A gear motor slides a robot's curved door through this gear. Heights are from the top of the motor's mounting plate.

- Shaft: 8 mm, 7 mm across its single flat, ending at 16 mm; the flat runs from 1 mm to the end.
- Four M3 button heads, 5.7 mm across and 1.7 mm high, stand on the plate 14 mm from the shaft's axis.
- The gear drives an acetal internal rack: module 1, 20 degrees, 300 teeth, 135 mm between axes, teeth from 5.5 to 13 mm high. A moving plate lies directly above the rack.

Torque is 0.6 N m running at 75 rpm, and 2 N m at rest when somebody pushes the locked door. It runs dry, indoors. It must come off with a hand tool. 3,000 a year.

The axis distance settles the tooth count: the rack's pitch radius is 150 mm, less 135 leaves 15, so 30 teeth of module 1. Free-cutting brass turns and hobs easily, and runs dry against acetal.

At 2 N m the tooth force is 133 N. On a 6 mm face that gives about 133 / (6 × 0.36) = 62 MPa at the root, which brass bears. The teeth are thinned by 0.12 mm for backlash.

A hub 5.2 mm high lifts the teeth over the motor's screw heads and into the rack's height. It is 18 mm across, so it passes between those heads with 2 mm to spare, and it lies well inside the 27.5 mm root circle, so the hob runs out freely. An M3 set screw goes through the hub onto the shaft's flat; the 5 mm wall gives it ten turns. The bore is reamed to 8 mm H7 in the same chucking as the turning, and the blank is then hobbed on an arbor through that bore, which keeps the teeth true to the shaft.

The part in CadQuery (millimetres):

```python
"""Door pinion.

z = 0 is the hub's underside, which stands 0.6 mm above the motor's mounting plate; the teeth lie 5.8 to 11.8 mm above the plate.
"""

import math
import cadquery as cq

MODULE = 1
PINION_TEETH = 30
BACKLASH = 0.12
GEAR_W = 6
PINION_HUB_D = 18
PINION_HUB_H = 5.2
SHAFT_D = 8


def level(z):
    return cq.Workplane("XY").workplane(offset=z)


def flank(teeth, radii, thicker):
    """Points on one flank of a 20 degree involute tooth that lies along x."""
    pitch_r, pressure = MODULE * teeth / 2, math.radians(20)
    half = (math.pi * MODULE / 2 + thicker) / (2 * pitch_r) + math.tan(pressure) - pressure
    rolls = [math.acos(min(pitch_r * math.cos(pressure) / r, 1)) for r in radii]
    return [(r * math.cos(half - math.tan(a) + a), r * math.sin(half - math.tan(a) + a)) for r, a in zip(radii, rolls)]


pitch_r = MODULE * PINION_TEETH / 2
root_r = pitch_r - 1.25 * MODULE
upper = flank(PINION_TEETH, (root_r - 0.2, pitch_r * math.cos(math.radians(20)), pitch_r, pitch_r + MODULE), -BACKLASH)
lower = [(x, -y) for x, y in upper]
tooth = (
    level(PINION_HUB_H)
    .moveTo(*upper[0])
    .lineTo(*upper[1])
    .threePointArc(upper[2], upper[3])
    .lineTo(*lower[3])
    .threePointArc(lower[2], lower[1])
    .lineTo(*lower[0])
    .close()
    .extrude(GEAR_W)
)
gear = level(PINION_HUB_H).circle(root_r).extrude(GEAR_W)
for i in range(PINION_TEETH):
    gear = gear.union(tooth.rotate((0, 0, 0), (0, 0, 1), i * 360 / PINION_TEETH))

pinion = (
    level(0)
    .circle(PINION_HUB_D / 2)
    .extrude(PINION_HUB_H)
    .faces("<Z")
    .edges()
    .chamfer(0.3)
    .union(gear)
    .faces("<Z")
    .workplane(origin=(0, 0, 0))
    .hole(SHAFT_D)  # H7
)
# set screw on the shaft's flat
set_screw = cq.Workplane("YZ", origin=(0, 0, PINION_HUB_H / 2)).circle(1.5).extrude(PINION_HUB_D)

result = pinion.cut(set_screw)
```
